An air tube (8 mm) and a signal cable (7 mm) come down outside a robot's wrist and go on to a gripper that turns below it. The lower lengths flex and wear, so fitters must be able to unplug and change them without touching the upper ones. Design the part that holds the two couplings.

Interfaces, from the wrist's flat underside (z = 0, downward) and the midpoint between its two M5 threads, which lie at y = ±15 and are 11 mm deep:
- the tool axis is at x = -97; a neck of 170 mm diameter stands about it below the underside, with a 3 mm cast fillet where they meet;
- above the underside the wrist's wall has a radius of 108 mm about that axis;
- both couplings have an M14 x 1.5 thread, 10 mm long, and a 17 mm hexagon, and point down.

Dusty air, light pulls from the lines. 200 a year.

Both lines must pass the wrist's wall before they reach their couplings, so the block reaches out sideways from its two screws. The coupling holes lie at (22, 28) and (20, 52), which is 122 and 128 mm from the tool axis and clear of the 108 mm wall. They are 24 mm apart, enough for two 17 mm hexagons to turn.

Each hole is 12.5 mm right through, the tapping size for M14, so a line can enter from above; the lowest 15 mm are threaded.

The block is milled from 6061, 38 mm thick, and anodised. The two M5 heads are sunk 16 mm, so 30 mm screws hold it with 8 mm of thread in the wrist. Its inner edge stops at x = -9, 3 mm from the neck. That is just where the neck's 3 mm fillet ends: a fillet cast at 4 mm would reach 1 mm under a sharp edge and keep the block from lying flat. So the upper face has a 1 mm chamfer all round, which clears such a fillet. The outline is a plain plate with rounded corners that one cutter can follow.

CAD program (CadQuery, mm):

```python
"""Line block."""

import cadquery as cq

TAP_DRILL = {3: 2.5, 4: 3.3, 5: 4.2, 6: 5, 8: 6.8, 10: 8.5, 12: 10.2, 14: 12.5, 16: 14, 20: 17.5}
CLEARANCE = {3: 3.4, 4: 4.5, 5: 5.5, 6: 6.6, 8: 9, 10: 11, 12: 13.5, 16: 17.5}
COUNTERBORE = {5: 10, 6: 11, 8: 15, 10: 18, 12: 20, 16: 26}

LINE_BLOCK_T, LINE_HOLES = 38, {"air": (22, 28), "tool": (20, 52)}  # each line has a coupling here, so that its lower length is changed on its own
LINE_BLOCK_HEADS = [(0, 15), (0, -15)]

piece = (
    cq.Workplane("XY")
    .polyline([(-9, -23), (40, -23), (40, 66), (0, 66), (-9, 23)])
    .close()
    .extrude(LINE_BLOCK_T)
)
piece = piece.edges(cq.selectors.NearestToPointSelector((-9, 23, LINE_BLOCK_T / 2))).fillet(30)
piece = piece.edges("|Z and <Y").fillet(5)
piece = piece.edges("|Z and >Y").fillet(10)
piece = piece.faces("<Z").edges().chamfer(1)  # round the upper face, z = 0: its inner edge clears the fillet at the wrist's neck

# screws
piece = (
    piece.faces(">Z")
    .workplane(origin=(0, 0, LINE_BLOCK_T))
    .pushPoints(LINE_BLOCK_HEADS)
    .cboreHole(CLEARANCE[5], COUNTERBORE[5], LINE_BLOCK_T - 22)
)

# couplings, and ways for the lines
piece = (
    piece.faces(">Z")
    .workplane(origin=(0, 0, LINE_BLOCK_T))
    .pushPoints(list(LINE_HOLES.values()))
    .cboreHole(TAP_DRILL[14], 14, 15)
)

result = piece
```
